- Takes the torque of a gearbox to the gear that rolls a robot's forearm.
- Datum: the end that faces the gearbox, z = 0.
- Gearbox shaft: 14 mm, reaching in 25 mm, with a 5 mm key up to z = 20.
- Driven gear: 65 teeth, module 1.5, 20°, 12 mm wide from z = 82, on a centre distance of 68.25 mm.
- Two more gears of the same size, for other axes, turn on the same centre between z = 27 and 59. They mustn't be touched.
- Up to z = 19 it passes a hole of 30 mm.
- Far support: a needle cup without inner ring, for an 18 mm shaft, from z = 101 to 113.
- Peak torque 60 N m, both ways; runs in grease.
- 300 a year.

The centre distance leaves 68.25 - 48.75 = 19.5 mm of pitch radius, so 26 teeth. They are 14 mm wide, 1 mm past the gear on each side, so that small errors in length don't cost contact.

The other gears' tips come within 18 mm of this axis. The shank is therefore 26 mm across, which leaves 5 mm there and 2 mm in the hole. At the keyway's corners its wall is still 3.4 mm, and 60 N m gives about 25 MPa.

At the teeth, 60 N m is 3.1 kN, roughly 490 MPa at the root. That calls for 16MnCr5, hobbed and case-hardened. The needles run on the shaft itself, so the 18 mm journal is hardened too and ground as a raceway. It runs from 98 to 114 mm, past both ends of the cup.

The socket is reamed 30 mm deep, 5 more than the shaft needs, and its keyway runs 21 mm in, 1 past the key. If it ended against solid metal, a slotting tool would have no room to run out. It therefore opens into a groove from z = 21 to 25. The keyway's corners reach 19.3 mm across, so the groove is 20 mm across, which still leaves 3 mm of wall and about 27 MPa.

CAD program (build123d, mm):

```python
"""J4 pinion."""

import math
from collections import namedtuple
from functools import cache
from build123d import *

SPUR_MODULE = 1.5
PINION_TEETH = 26
GEAR_WIDE = 12
PRESSURE_ANGLE = 20
SPUR_BACKLASH = 0.08
LEAD_IN = 0.5
DRILL_POINT = 140


def sin(a):
    return math.sin(math.radians(a))


def cos(a):
    return math.cos(math.radians(a))


def tan(a):
    return math.tan(math.radians(a))


def polar(r, a):
    return r * cos(a), r * sin(a)


def oblong(x0, x1, y0, y1, r):
    return [(x0, y0, r), (x1, y0, r), (x1, y1, r), (x0, y1, r)]


def above(x, y, z):
    return Plane((x, y, z), x_dir=(1, 0, 0), z_dir=(0, 0, 1))


def below(x, y, z):
    return Plane((x, y, z), x_dir=(1, 0, 0), z_dir=(0, 0, -1))


class Belt(list):
    """Circles (x, y, r), anticlockwise, with a taut band round them as the figure's outline."""


Ring = namedtuple("Ring", "bore outside wide")
ONE = [(0, 0)]
GEARHEAD_SHAFT = 14
GEARHEAD_KEY = 5
PINION_BEARING = Ring(18, 24, 12)
DOWEL_D = 8
DOWEL_DEEP = 11
BOX_FRONT = 220
MOTOR_PLATE_THICK = 24
CASE_Z = BOX_FRONT + MOTOR_PLATE_THICK
PINION_WALL = 82


def outline(figure, inset=0.0):
    """The face of a Belt, or of corners (x, y, radius), moved inward by inset. A negative radius is a chamfer."""
    bends = []
    if isinstance(figure, Belt):
        if len(figure) == 1:
            return Face(Wire.make_circle(figure[0][2] - inset, above(*figure[0][:2], 0)))
        normals = [math.degrees(math.atan2(b[1] - a[1], b[0] - a[0]) - math.acos((a[2] - b[2]) / math.dist(a[:2], b[:2]))) for a, b in zip(figure, figure[1:] + figure[:1])]
        for k, (x, y, r) in enumerate(figure):
            sweep = (normals[k] - normals[k - 1]) % 360
            bends.append([Vector(x, y) + Vector(polar(r - inset, normals[k - 1] + sweep * f)) for f in (0, 0.5, 1)])
    else:
        points = [Vector(*c[:2]) for c in figure]
        hand = math.copysign(1, sum(a.cross(b).Z for a, b in zip(points, points[1:] + points[:1])))
        for k, p in enumerate(points):
            into, out = (p - points[k - 1]).normalized(), (points[(k + 1) % len(points)] - p).normalized()
            turn = math.degrees(math.atan2(into.cross(out).Z, into.dot(out))) * hand
            p += Vector(0, 0, hand).cross(into + out).normalized() * (inset / cos(turn / 2))
            r = figure[k][2] if len(figure[k]) > 2 else 0
            if r > 0:
                r = max(r - math.copysign(1, turn) * inset, min(r, 3))
                leg = r * tan(abs(turn) / 2)
                bends.append([p - into * leg, p + (out - into).normalized() * (r / cos(turn / 2) - r), p + out * leg])
            else:
                bends.append([p + into * r, p - out * r] if r else [p])
    edges = []
    for bend, following in zip(bends, bends[1:] + bends[:1]):
        if len(bend) > 1:
            edges.append(Edge.make_three_point_arc(*bend) if len(bend) == 3 else Edge.make_line(*bend))
        if (following[0] - bend[-1]).length > 1e-6:
            edges.append(Edge.make_line(bend[-1], following[0]))
    return Face(Wire(edges))


def turn(profile, at=Plane.XY, mode=Mode.ADD, start=0, sweep=360):
    """Revolves corners (r, z) about the z of a plane."""
    return revolve(at.location * Rot(0, 0, start) * Plane.XZ.location * outline(profile), Axis(at.origin, at.z_dir), sweep, mode=mode)


def prism(figure, z0, z1, at=Plane.XY, mode=Mode.ADD, inset=0):
    return extrude(at.offset(z0) * outline(figure, inset), z1 - z0, dir=at.z_dir, mode=mode)


def holes(profile, points, at=Plane.XY):
    """A turned hollow at each point of a plane."""
    hollow = Solid.revolve(Plane.XZ * outline(profile), 360, Axis.Z)
    add([at.location * Pos(x, y) * hollow for x, y in points], mode=Mode.SUBTRACT)


def point_of(d):
    return d / 2 / tan(DRILL_POINT / 2)


def dowel_holes(points, at=Plane.XY, d=DOWEL_D, deep=DOWEL_DEEP):
    pilot = round(d - 0.2, 1)
    holes([(0, 0), (d / 2, 0), (d / 2, -deep), (pilot / 2, -deep), (pilot / 2, -deep - 1), (0, -deep - 1 - point_of(pilot))], points, at)


C = -LEAD_IN  # a chamfered corner of a profile


def involute(r, pitch_r):
    """Degrees by which a flank has turned at radius r, from where it crosses the pitch circle."""
    def roll(angle):
        return math.tan(angle) - angle

    return math.degrees(roll(math.acos(min(1, pitch_r * cos(PRESSURE_ANGLE) / r))) - roll(math.radians(PRESSURE_ANGLE)))


def tip_r(module, teeth):
    return module * (teeth + 2) / 2


def cut_teeth(module, teeth, z0, z1, backlash=SPUR_BACKLASH):
    """Involute spur teeth, the first on +X."""
    pitch = module * teeth / 2
    root, tip = pitch - 1.25 * module, pitch + 1.1 * module
    foot = max(root, pitch * cos(PRESSURE_ANGLE))
    flank = [(r, 90 / teeth + math.degrees(backlash / 2 / pitch) + involute(r, pitch)) for r in (foot, 0.6 * foot + 0.4 * tip, tip)]
    sides = [[polar(r, s * a) for r, a in [(root, flank[0][1]), *flank]] for s in (1, -1)]
    edges = [Edge.make_three_point_arc(*side[1:]) for side in sides] + [Edge.make_line(sides[0][k], sides[1][k]) for k in (0, -1)]
    edges += [Edge.make_line(*side[:2]) for side in sides if foot > root]
    gap = Solid.extrude(Pos(0, 0, z0) * Face(Wire(edges)), (0, 0, z1 - z0))
    add([Rot(0, 0, 360 * (k + 0.5) / teeth) * gap for k in range(teeth)], mode=Mode.SUBTRACT)


def key_top(shaft, key):
    """From the axis to the top of a DIN 6885 key."""
    return shaft / 2 + (3 if key > 6 else 0.4 * key)


def keyway(shaft, key, z0, z1):
    prism(oblong(0, key_top(shaft, key) + 0.3, -key / 2, key / 2, 0), z0, z1, mode=Mode.SUBTRACT)


GEAR_Z = {"J6": CASE_Z + 8, "J5": CASE_Z + 28, "J4": CASE_Z + 63}  # where the teeth of each gear begin, 7 or more from the next pinion
PINION_TIP = tip_r(SPUR_MODULE, PINION_TEETH)
PINION_Z = BOX_FRONT + 5
PINION_SOCKET = 30
PINION_SLEEVE = 26
PINION_SHOULDER, PINION_END, PINION_KEYWAY = CASE_Z + PINION_WALL - 3 - PINION_Z, CASE_Z + PINION_WALL + PINION_BEARING.wide + 1 - PINION_Z, 21
PINION_RELIEF = (10, PINION_KEYWAY, PINION_KEYWAY + 4)  # radius, from, to: the slotting tool runs out in this groove


def pinion_teeth(axis):
    return GEAR_Z[axis] - PINION_Z - 1, GEAR_Z[axis] - PINION_Z + GEAR_WIDE + 1


def pinion_profile(axis):
    (z0, z1), sleeve, journal = pinion_teeth(axis), PINION_SLEEVE / 2, PINION_BEARING.bore / 2
    return [(0, 0), (sleeve, 0, C), (sleeve, z0, 1), (PINION_TIP, z0), (PINION_TIP, z1, C), (sleeve, z1, 1), (sleeve, PINION_SHOULDER, C), (journal, PINION_SHOULDER), (journal, PINION_END, -1), (0, PINION_END)]


@cache
def make_pinion_shaft(axis):
    with BuildPart() as shaft:
        turn(pinion_profile(axis))
        cut_teeth(SPUR_MODULE, PINION_TEETH, *pinion_teeth(axis))
        dowel_holes(ONE, below(0, 0, 0), GEARHEAD_SHAFT, PINION_SOCKET)
        keyway(GEARHEAD_SHAFT, GEARHEAD_KEY, 0, PINION_KEYWAY)
        turn(oblong(0, *PINION_RELIEF, 0), mode=Mode.SUBTRACT)
    return shaft.part


result = make_pinion_shaft('J4')
```
